After a wearer sets the height of a support suit, the loose strap tail is tucked away against a loop-faced strap 38 mm wide, and this piece must keep it there. It goes on the back of a six-sided pull tab that is 44 mm wide at its top edge, 58 mm wide 33 mm below it and 26 mm wide at its lower edge, 58 mm down; the strap's end covers the middle of the same face down to 24 mm, and a binding covers 4 mm round the rim. Only the tail's own weight and the wearer's movement load it, it is washed by machine, and 10,000 are needed a year.

The load is tiny, so the available face decides the size. The patch starts 24.5 mm below the tab's top, just under the strap's end, and keeps 4.5 mm inside the rim. It clears strap and binding by 0.5 mm each and lies flat on the tab.

What remains is a six-sided patch about 29 mm high. It is 48 mm across at its widest and 21 mm at the bottom. It is wider than the 38 mm strap at first, so it still grips when the tail is tucked in a little to one side.

Moulded hook tape 1 mm thick is enough here and adds little bulk under the tucked tail. The shape is cut in one stroke of a steel-rule die.

CAD program (CadQuery, mm):

```python
"""Tab hook. Once the height is set, the tail is tucked away, and this hooks it to the loop-faced strap. The tab's top edge is y = 0 and its back is z = 0; the hooks face -z."""

import cadquery as cq

HOOK_T = 1
NARROW_BIND_W = 4
TAIL_LAP = 24
TAB = [(22, 0, 5), (29, -33, 6), (13, -58, 5)]

INSET = NARROW_BIND_W + 0.5


def inset_corner(before, corner, after):
    """Where the two sides that meet at a corner cross, once both have moved inward. The corners run clockwise."""
    before, corner, after = cq.Vector(*before), cq.Vector(*corner), cq.Vector(*after)
    up = cq.Vector(0, 0, 1)
    a = (corner - before).normalized().cross(up)
    b = (after - corner).normalized().cross(up)
    p = corner + (a + b) * (INSET / (1 + a.dot(b)))
    return p.x, p.y


(top_u, top_v, _), (side_u, side_v, side_r), (foot_u, foot_v, foot_r) = TAB
side = inset_corner((top_u, top_v), (side_u, side_v), (foot_u, foot_v))
foot = inset_corner((side_u, side_v), (foot_u, foot_v), (-foot_u, foot_v))
end_v = -TAIL_LAP - 0.5
end = (side[0] + (end_v - side[1]) * (top_u - side_u) / (top_v - side_v), end_v)

right = [end, side, foot]
left = [(-u, v) for u, v in reversed(right)]

pattern = (
    cq.Sketch()
    .polygon([*right, *left, end])
    .vertices(">>Y[1]")
    .fillet(side_r - INSET)
    .reset()
    .vertices("<Y")
    .fillet(foot_r - INSET)
    .reset()
)

result = cq.Workplane("XY").placeSketch(pattern).extrude(-HOOK_T)
```
